A steering joint needs a nut to clamp the inner ring of its crossed roller bearing. The ring has a 70 mm bore and is about 85 mm across. The bearing's own seal lies near its outer edge and must not be touched.

Measure from the bearing's top face. The output flange passes through with an M70 x 1 male thread up to 6.5 mm. There a flat gear, 68 mm in the bore, lies on the nut. Around the nut sits a lip seal for an 80 mm shaft, from 1 to 6 mm up, so the nut must also be the seal's running surface.

When a wheel jams, the joint sees a tilting moment of 520 N m. The nut is set in medium threadlocker and tightened to 120 N m with a face spanner before the gear goes on. The joint turns slowly, at 15°/s, in fine sand. Eight a year.

Clamping and sealing meet in one small ring, so thread and seal land must run true to each other. I turn both in one chucking, from 7075-T6 tube. Sand under the lip would score bare aluminium, so the nut is hard anodised, 0.05 mm thick, and its land is polished afterwards, as the coat comes out rough. The thread is masked: half the coat grows outward, which would close the thread by 0.1 mm on its pitch diameter. All other sizes are those over the coat.

The nut fills the 6.5 mm between bearing and gear. Its clamping face is only 76 mm across. Outside that it rises 0.5 mm to the 80 mm land, which keeps the rim off the bearing's seal. A 0.6 mm chamfer at the top leads the lip on.

At 520 N m the worst pull on the thread is about 520,000 / (π × 35²) = 135 N per mm of circumference. Over 6.5 mm of thread that averages 21 MPa in shear, which is low for 7075.

The thread holds, but the clamp alone doesn't. With a friction of 0.15, and 77 mm for the friction radii of thread and face together, 120 N m clamps with about 120,000 / (0.15 × 77) = 10,400 N, or 47 N per mm. Above about 180 N m of tilt the ring would therefore lift off the flange on one side. So the ring is also bonded to its 70 mm seat with high-strength retaining compound for close fits, and the nut is tightened while that is wet. Over some 11 mm of plain seat the bond takes the missing 88 N per mm at 8 MPa; such compounds are rated at about 25 MPa on steel, but hold only about half that, some 12 MPa, on the flange's aluminium. That is still enough, by a factor of 1.5. Bearing and flange are replaced as a pair, since the heat that frees such a bond would soften the flange.

Eight blind holes, 2 mm across and 3 mm deep on a 75 mm circle, take the spanner. They leave the land unbroken. The spanner must have all eight pins, which puts 400 N on each at 120 N m. A two-pin spanner would put 1,600 N on each and snap them.

The part in build123d (millimetres):

```python
"""Inner ring nut. Clamps the steering bearing's inner ring. Its rim is the seal's land, and the sun gear lies on it.
The bearing's top face is at z = 31, and z points up to the gear."""

import math
from collections import namedtuple
from build123d import *

Z = Vector(0, 0, 1)
CUT = Mode.SUBTRACT


def polar(r, degrees):
    return r * math.cos(math.radians(degrees)), r * math.sin(math.radians(degrees))


def circle(diameter, count, start=0):
    """A bolt circle."""
    return [polar(diameter / 2, start + k * 360 / count) for k in range(count)]


def level(spots, z):
    return [(x, y, z) for x, y in spots]


DOWEL_D = 5
DOWEL_SLIP = 0.05  # over its nominal size, the hole in which a dowel's free end slides
Gear = namedtuple("Gear", "spline_d cup_d length ring_d bore width outer screw sink inner dowels inner_hole boss")
Boss = namedtuple("Boss", "d face bore t screws pins screw pin hub", defaults=[0])  # of a flexspline; pin: its dowels' holes; hub: the adapter between it and the bearing
ROVER_BOSS = Boss(40, 34, 16, 7, circle(26, 4), circle(26, 4, 45), 6, DOWEL_D + DOWEL_SLIP)
ROVER_GEAR = Gear(92, 63, 17, 95, 35, 15, circle(83, 8), 4, 4.5, circle(48, 12), (), 5, ROVER_BOSS)  # size 25 flat set, and the wheels' RU66 bearing
GEAR_TOP = ROVER_GEAR.length + ROVER_GEAR.width
HOUSING_TOP = 37
STEER_BEARING = ROVER_GEAR._replace(length=18, ring_d=100, bore=70, width=13, outer=(), inner=())  # CRBH7013; its plain rings are push fits on h7 and H7 seats
STEER_BEARING_TOP = STEER_BEARING.length + STEER_BEARING.width
INNER_SHOULDER_D = 76
STEER_SEAL = (80, 90, HOUSING_TOP - GEAR_TOP)
SPANNER_HOLE = (2, 3)
SPANNER_HOLES = 8
INNER_SPANNER_PCD = 75
SUN_Z = 37.5


def aim(point, way):
    return Plane(origin=point, z_dir=way).location


def outline(points):
    return Face(Wire.make_polygon(points))


def turned(*profile, mode=Mode.ADD):
    """Revolves (r, z) corners about z; a third number chamfers that corner."""
    points = []
    for before, corner, after in zip(profile[-1:] + profile[:-1], profile, profile[1:] + profile[:1]):
        here = Vector(corner[:2])
        points += [here + (Vector(p[:2]) - here).normalized() * corner[2] for p in (before, after)] if len(corner) > 2 else [here]
    revolve(Plane.XZ * outline(points), Axis.Z, mode=mode)


def drill(points, way, d, depth):
    """Holes into a face that looks along way."""
    with Locations(*[aim(p, way) for p in points]):
        Cylinder(d / 2, depth, align=(Align.CENTER, Align.CENTER, Align.MAX), mode=CUT)


# Hard anodised, 0.05 mm thick, with the thread masked and the land polished afterwards; all other sizes are over the coat
bore, land, face = STEER_BEARING.bore / 2, STEER_SEAL[0] / 2, STEER_BEARING_TOP
with BuildPart() as p:
    turned((bore, face), (INNER_SHOULDER_D / 2, face), (land, face + 0.5), (land, SUN_Z, 0.6), (bore, SUN_Z))
    drill(level(circle(INNER_SPANNER_PCD, SPANNER_HOLES), SUN_Z), Z, *SPANNER_HOLE)

result = p.part
```
